On top of a tray sealer's lid lie 230 V terminals and wiring, which need a cover that comes off only with a tool. Origin: hinge axis, mid-width, lid shut, y rearward, z up (mm).

1. The lid's top surface is at z = 19. It reaches x = ±160 and runs from y = −319 to 22; its front and rear edges are rounded, radius 6.
2. Four brass standoffs, 25 high with M4 threads, stand on it at (±100, −84) and (±100, −284). The lid is earthed, and they with it.
3. Under the cover, guide screws rise to 20 above the lid at each stroke, and the terminal block is 17 high.
4. Close all four sides down to the lid.
5. The operator lifts the lid by hand for every tray, so weight counts.
6. Wiped with a wet cloth.
7. 400 a year.

Nothing loads this cover but a wiping hand, and every gram of it is lifted with the lid. I make it of 1 mm 304 sheet, about 1.1 kg; at 2 mm it would weigh twice that.

It is a shallow box, laser cut and folded down on all four sides. The top rests on the 25 mm standoffs, which leaves 5 mm over the guide screws at the end of their stroke. The sides are 26 mm deep outside and just reach the lid's surface, except at the front: there the flange hangs over the lid's rounded edge and leaves a slit, 0.7 mm at its narrowest, too small for a finger.

It is 320 mm wide, flush with the lid's sides, and runs from y = −317 to 18, a little inside the lid's ends. The side and end flanges stop short of each other at the corners. The gaps are under 2 mm, so the corners need no welding and keep fingers out. Four 4.5 mm holes take the M4 screws. Bare metal over 230 V must be earthed: a toothed washer under each screw head bites into the sheet and joins it to the lid through the standoffs.

The part in CadQuery (millimetres):

```python
"""Lid cover."""

import cadquery as cq

PLATE = 3
THIN = 1
HALF_W = 165
INSIDE = HALF_W - PLATE
BUSH_FLANGE_T = 1
NYLON_T = 1
ARM_X, ARM_HALF = INSIDE - NYLON_T - BUSH_FLANGE_T, 19
PAN_FRONT = -319
PAN_REAR = 22
STANDOFF_H = 25  # also the depth of the lid cover
COVER_SCREWS = [(x, y) for y in (-284, -84) for x in (-100, 100)]  # on standoffs
CLEAR = {4: 4.5, 6: 6.6, 8: 9}

top, bend = ARM_HALF + STANDOFF_H + THIN, 2 * THIN
front, rear = PAN_FRONT + 2, PAN_REAR - 4


def folded(plane, low, high):
    """Section of folded sheet, open downwards, between the outer faces low and high."""
    return (
        plane.moveTo(high, ARM_HALF)
        .lineTo(high, top - bend)
        .tangentArcPoint((high - bend, top), relative=False)
        .lineTo(low + bend, top)
        .tangentArcPoint((low, top - bend), relative=False)
        .lineTo(low, ARM_HALF)
        .lineTo(low + THIN, ARM_HALF)
        .lineTo(low + THIN, top - bend)
        .tangentArcPoint((low + bend, top - THIN), relative=False)
        .lineTo(high - bend, top - THIN)
        .tangentArcPoint((high - THIN, top - bend), relative=False)
        .lineTo(high - THIN, ARM_HALF)
        .close()
    )


sides = folded(cq.Workplane("XZ").workplane(offset=bend - rear), -ARM_X, ARM_X).extrude(
    rear - front - 2 * bend
)
ends = folded(cq.Workplane("YZ"), front, rear).extrude(ARM_X - bend, both=True)
cover = (
    sides.union(ends)
    .faces(">Z")
    .workplane(origin=(0, 0, top))
    .pushPoints(COVER_SCREWS)
    .hole(CLEAR[4], THIN)
)

result = cover
```
